On a delta robot's rods, a spring pulls on a stirrup made of two side plates. Each plate must swing freely about a fixed pivot on the rod's end fitting as the rod leans; that pivot is this part.

Measured from the fitting's flat side:

- The fitting is 16 mm across its flats and has an M4 thread right through. An identical pivot enters from the other side.
- The plate, 2 mm thick, starts 1.3 mm out. It carries a dry-running polymer bush of 6 mm bore, whose 11 mm flange ends 3.8 mm out.
- The plate must not come off, and must never be clamped.
- Load: about 32 N across the pivot. Motion: up to 40° each way, at every pick.
- It is fitted and removed from outside with a hand key.
- Dry air, no lubricant; 3,200 a year.

A shoulder screw does the whole job: the thread pulls its shoulder tight on the flat while the bush turns on that shoulder.

The shoulder is 5.95 mm across for the 6 mm bush and 3.9 mm long, so the head stands 0.1 mm off the bush's flange and cannot clamp it. The 8 mm head overlaps the flange and keeps the plate on. The bush rubs to and fro on the screw at every pick, so the thread is locked with anaerobic compound, kept off the bush; a low-strength grade lets a hand key undo it without twisting off the brass neck.

Two of these share one 16 mm thread, so each is 7.5 mm long below the shoulder and 1 mm stays between their ends. A 3 mm relief next to the shoulder lets it seat fully. With 32 N acting about 2.6 mm out, and the neck 1.2 mm long, its far end would see 32 × 3.8 / 2.65 mm³ = 46 MPa even without help from the seated shoulder.

Free-cutting brass suits 3,200 small turned parts a year and does not rust. The 3 mm hexagon is drilled and then broached 2 mm deep into the 2.5 mm head.

The model, in FreeCAD:

```python
"""Anchor swivel. A shoulder screw: the shoulder seats on the fitting's flat at z = 0."""

import math
import FreeCAD as App
import Part
from FreeCAD import Vector

POINT = 140
LEAD_IN = 0.5
PILOT_PLAY = 0.03
SLEEVE_D = 18
ANCHOR_FLATS = 16
ANCHOR_T = 2
ANCHOR_PLAY = 0.3
BUSH_BORE = 6
BUSH_RIM_T = 0.5
ANCHOR_GAP = SLEEVE_D + 2 * ANCHOR_PLAY
SWIVEL_D, SWIVEL_L = BUSH_BORE - 0.05, (ANCHOR_GAP - ANCHOR_FLATS) / 2 + ANCHOR_T + BUSH_RIM_T + 0.1  # the brass shoulder in the bush
SWIVEL_HEAD_D, SWIVEL_HEAD_T, SWIVEL_KEY, SWIVEL_KEY_DEPTH = 8, 2.5, 3, 2
SWIVEL_THREAD, SWIVEL_THREAD_L, SWIVEL_RELIEF_D, SWIVEL_RELIEF_L = 4, 7.5, 3, 1.2


def tan(degrees):
    return math.tan(math.radians(degrees))


def half_section(points):
    """The face of a turned shape, from its (radius, height) corners."""
    corners = [Vector(x, 0, z) for x, z in points]
    return Part.Face(Part.makePolygon(corners + corners[:1]))


def turned(points):
    return half_section(points).revolve(Vector(0, 0, 0), Vector(0, 0, 1), 360)


def drilled(d, depth):
    """A blind hole that ends in the drill's point, from z = 0 down."""
    return turned([(0, 0), (d / 2, 0), (d / 2, -depth), (0, -depth - d / 2 / tan(POINT / 2))])


r, relief, rim, top = SWIVEL_THREAD / 2, SWIVEL_RELIEF_D / 2, SWIVEL_HEAD_D / 2, SWIVEL_L + SWIVEL_HEAD_T
swivel = turned([(0, -SWIVEL_THREAD_L), (r - LEAD_IN, -SWIVEL_THREAD_L), (r, LEAD_IN - SWIVEL_THREAD_L), (r, -SWIVEL_RELIEF_L), (relief, -SWIVEL_RELIEF_L), (relief, 0), (SWIVEL_D / 2, 0),
                 (SWIVEL_D / 2, SWIVEL_L), (rim, SWIVEL_L), (rim, top - LEAD_IN), (rim - LEAD_IN, top), (0, top)])
swivel = swivel.cut(drilled(SWIVEL_KEY, SWIVEL_KEY_DEPTH + LEAD_IN).translated(Vector(0, 0, top)))

key_r = (SWIVEL_KEY / 2 + PILOT_PLAY) / math.cos(math.pi / 6)
corners = [Vector(key_r * math.cos(i * math.pi / 3), key_r * math.sin(i * math.pi / 3), top) for i in range(6)]
key = Part.Face(Part.makePolygon(corners + corners[:1])).extrude(Vector(0, 0, -SWIVEL_KEY_DEPTH))
swivel = swivel.cut(key)

result = swivel
Part.show(result)
```
